- Closes the back of a robot's hand over its finger actuators and a circuit board.
- One piece should fit left and right hands, whose thumbs are on opposite sides.
- Datum: wrist axis, on the hand's centreline.
- The palm's flat back edge is 124 mm wide and runs from 34 to 106 mm toward the fingers. One lower corner is cut away for the thumb.
- M2.5 threads in it: 17 mm either side at 37 mm, and 59.5 mm either side at 98 mm.
- The finger knuckles turn about an axis at 118 mm.
- The actuators' leads enter the board's compartment through a notch in the palm's back edge, 6 mm wide and 4 mm deep, on the centreline at 59 to 63.5 mm.
- Wine gets spilt on it, and the board's compartment must stay dry. It is taken off for repairs.
- Needed: 40 a year.

A flat edge needs only a flat lid. I cut it by laser from 1.5 mm 5052 sheet, which resists wet well, and paint it. It needs no tool, so the outline is easy to change.

The outline is a plain rectangle of 124 x 76 mm with 4 mm corners. It does not follow the thumb's cut-out, so it covers the thumb's actuator too, and with four holes placed evenly about the centreline it fits either hand. It reaches 4 mm past the palm's end and stops 8 mm short of the knuckle axis.

Four 2.9 mm holes take M2.5 screws. Sheet metal alone would not keep wine out, so the cover is bedded in silicone round the board's compartment, and the notch is filled with it round the leads. The screws still let it come off for repair.

The part in FreeCAD (millimetres):

```python
"""Hand cover. Bedded in silicone, as the leads are in their notch, it shuts the board's compartment against spilt drink."""

import FreeCAD as App
import Part
from FreeCAD import Vector

CLEAR = {2: 2.4, 2.5: 2.9, 3: 3.4, 4: 4.5, 5: 5.5}
SWING_RISE = 34
PALM_HALF = 62
PALM_END = 106
PALM_WALL = 5
HEEL_T = 6
COVER_T = 1.5
COVER_SCREWS = [(s * x, z) for x, z in ((17, SWING_RISE + HEEL_T / 2), (PALM_HALF - PALM_WALL / 2, 98)) for s in (1, -1)]

cover = Part.makeBox(2 * PALM_HALF, PALM_END + 4 - SWING_RISE, COVER_T, Vector(-PALM_HALF, SWING_RISE, 0))
corners = [e for e in cover.Edges if e.BoundBox.ZLength > COVER_T / 2]
cover = cover.makeFillet(4, corners)
holes = [Part.makeCylinder(CLEAR[2.5] / 2, COVER_T + 2, Vector(x, y, -1)) for x, y in COVER_SCREWS]
cover = cover.cut(holes)

result = cover
Part.show(result)
```
